Please design the removable floor of a table-top musical toy; we need 200 a year. It closes an oval wall whose inside measures 247.3 × 126.5 mm: 20 mm flats at front and rear, then on each quarter an 18° arc of radius 237, a 4 mm flat, and an end arc of radius 53. From the oval's centre, x right and y rear, it meets:

- four wooden posts at (±100.9, ±36.0), ending 4 mm above the wall's lower edge, with 1.7 mm pilot holes 18 mm deep;
- a wooden bearing block with 1.7 mm pilots, 10 mm deep, at (34.5, -44.85) and (54.5, -44.85);
- a brass bedplate tapped M3 at (10.5, 28), (10.5, 52) and (47.5, 39).

Block and bedplate stand on its upper face. A hand leaning on the crank presses the block down with 45 N and pulls the bedplate up with 15 N. The toy stands on polished tables, in rooms both damp and dry, and repairers open it often.

The floor must come out easily, hold the works in place and leave nothing proud to scratch a table. I rout it from 4 mm plywood, which moves little with damp in either direction, where a solid board would swell across the grain and jam in the wall.

The posts end 4 mm above the wall's edge, so 4 mm brings the underside flush with it. The outline follows the wall with 0.2 mm of clearance all round; the posts, not the wall, fix its place.

All nine holes are countersunk from below, so the board is machined from one side. Six are 2.7 mm for 2.5 mm wood screws, with 5.6 mm countersinks. Three are 3.4 mm for M3 screws, with 7.3 mm countersinks. This sinks the heads 0.3 mm. Countersinks just as wide as the heads, 5 mm and 6.7 mm, would set them level with the surface, with nothing in hand: one cut 0.1 mm too shallow would leave steel 0.1 mm proud on a polished table.

CAD program (CadQuery, mm):

```python
"""Bottom."""

import math
import cadquery as cq


def sin(angle):
    return math.sin(math.radians(angle))


def cos(angle):
    return math.cos(math.radians(angle))


FLOAT = 0.3  # end float in metal, or where it is set on assembly
MID_FLAT, SIDE_R, SIDE_TURN, SHORT_FLAT, END_R = 20, 240, 18, 4, 56
HALF_DEPTH = SIDE_R * (1 - cos(SIDE_TURN)) + SHORT_FLAT * sin(SIDE_TURN) + END_R * cos(SIDE_TURN)
END_X = MID_FLAT / 2 + (SIDE_R - END_R) * sin(SIDE_TURN) + SHORT_FLAT * cos(SIDE_TURN)  # centre of the end arc
WALL_T = 3
BOARD_T = 4
BOTTOM_PLAY = 0.2
BLOCK_W = 12
BLOCK_TURN = 50
SCREW_D = 2.5
SCREW_CLEAR = 2.7
SHAFT_X = 44.5
SLEEVE_END = -53
COLLAR_L = 4
BEARING_T = 8
BEARING_SCREWS = 20
BEARING_Y = SLEEVE_END + COLLAR_L + (FLOAT + BEARING_T) / 2
BED_SCREWS = [(10.5, 28), (10.5, 52), (47.5, 39)]
BED_SCREW_D = 3
BED_SCREW_CLEAR = 3.4
HEAD_SINK = 0.3  # the screw heads lie this far inside the underside, clear of the table


def oval(offset=0):
    """The wall's outside, offset outward."""
    mid_x, mid_y = MID_FLAT / 2, HALF_DEPTH + offset
    end_x, end_y = END_X + (END_R + offset) * sin(SIDE_TURN), (END_R + offset) * cos(SIDE_TURN)
    side_x, side_y = end_x - SHORT_FLAT * cos(SIDE_TURN), end_y + SHORT_FLAT * sin(SIDE_TURN)
    tip_x = END_X + END_R + offset
    return (
        cq.Workplane("XY")
        .moveTo(-mid_x, -mid_y)
        .lineTo(mid_x, -mid_y)
        .tangentArcPoint((side_x, -side_y), relative=False)
        .lineTo(end_x, -end_y)
        .threePointArc((tip_x, 0), (end_x, end_y))
        .lineTo(side_x, side_y)
        .tangentArcPoint((mid_x, mid_y), relative=False)
        .lineTo(-mid_x, mid_y)
        .tangentArcPoint((-side_x, side_y), relative=False)
        .lineTo(-end_x, end_y)
        .threePointArc((-tip_x, 0), (-end_x, -end_y))
        .lineTo(-side_x, -side_y)
        .tangentArcPoint((-mid_x, -mid_y), relative=False)
        .close()
    )


BLOCK_R = END_R - WALL_T - BLOCK_W / 2
BLOCK_SPOTS = [
    (side * (END_X + BLOCK_R * cos(turn)), side * BLOCK_R * sin(turn))
    for side in (1, -1)
    for turn in (BLOCK_TURN, -BLOCK_TURN)
]
BEARING_SPOTS = [(SHAFT_X + side * BEARING_SCREWS / 2, BEARING_Y) for side in (1, -1)]
BED_HEAD_D = 2.24 * BED_SCREW_D  # ISO 10642

# seen from below, y runs the other way
result = (
    oval(-WALL_T - BOTTOM_PLAY)
    .extrude(BOARD_T)
    .faces("<Z")
    .workplane(origin=(0, 0, 0))
    .pushPoints([(x, -y) for x, y in BLOCK_SPOTS + BEARING_SPOTS])
    .cskHole(SCREW_CLEAR, 2 * (SCREW_D + HEAD_SINK), 90)
    .pushPoints([(x, -y) for x, y in BED_SCREWS])
    .cskHole(BED_SCREW_CLEAR, BED_HEAD_D + 2 * HEAD_SINK, 90)
)
```
